An obstacle radar of 64 × 64 × 16 mm and 80 g has to be mounted on the nose of a spraying drone's tank, facing forward. The nose offers two M4 rivet nuts, 80 mm apart on a level line, with heads 0.8 mm proud; its flat face ends about 7 mm below that line and falls away behind. The radar's top edge belongs 12 mm above the line. It has two M4 threads in its back, 34 mm below the line and 18 mm either side of the middle. Its front must stay uncovered, and it should come off with a hex key. Pesticide and wash water reach everything here. The drone is built 100 times a year.

The nose is almost upright, so radar and tank can share one plane. A flat plate does the job without a bend. It is laser-cut from 2 mm 5052-H32, anodised against the spray, and an 80 g radar hardly loads it.

The outline is a T. The bar across the top is 94 mm wide and carries the two tank screws. They stand 40 mm from the middle, outside the radar's 32 mm half width, so a key reaches them from the front with the radar in place.

The stem is 56 mm wide, hidden behind the radar, and ends 44 mm below the screw line. There the tank has fallen away, which leaves room for the heads of the two screws that enter the radar from behind. The radar is therefore screwed to the plate first, and both go onto the nose together. All four holes are 4.5 mm, ordinary clearance for M4.

CAD program (FreeCAD, mm):

```python
"""Radar bracket."""

import math

import FreeCAD as App
import Part
from FreeCAD import Vector

CLEAR = {3: 3.4, 4: 4.5, 5: 5.5, 6: 6.6}
NOSE_SCREW_X = 40
SHEET_T = 2
RADAR_TOP = 12
RADAR_SCREWS = [(-18, -34), (18, -34)]


def outline(corners):
    """A face through corners (x, y, radius)."""
    points = [Vector(x, y, 0) for x, y, _ in corners]
    arcs = []
    for i, (_, _, radius) in enumerate(corners):
        p = points[i]
        u = (points[i - 1] - p).normalize()
        v = (points[(i + 1) % len(points)] - p).normalize()
        half = u.getAngle(v) / 2
        setback = radius / math.tan(half)
        middle = p + (u + v).normalize() * (radius / math.sin(half) - radius)
        arcs.append((p + u * setback, middle, p + v * setback))
    edges = []
    for i, arc in enumerate(arcs):
        edges.append(Part.LineSegment(arcs[i - 1][2], arc[0]).toShape())
        edges.append(Part.Arc(*arc).toShape())
    return Part.Face(Part.Wire(edges))


def both_sides(corners):
    """Half an outline, completed by its mirror image across the y axis."""
    return corners + [(-x, y, radius) for x, y, radius in corners[::-1]]


profile = outline(both_sides([(47, RADAR_TOP, 2), (47, -7, 2), (28, -7, 2), (28, -44, 4)]))
bracket = profile.extrude(Vector(0, 0, SHEET_T))
for x, y in [(-NOSE_SCREW_X, 0), (NOSE_SCREW_X, 0), *RADAR_SCREWS]:
    bracket = bracket.cut(Part.makeCylinder(CLEAR[4] / 2, SHEET_T + 2, Vector(x, y, -1)))

result = bracket
Part.show(result)
```
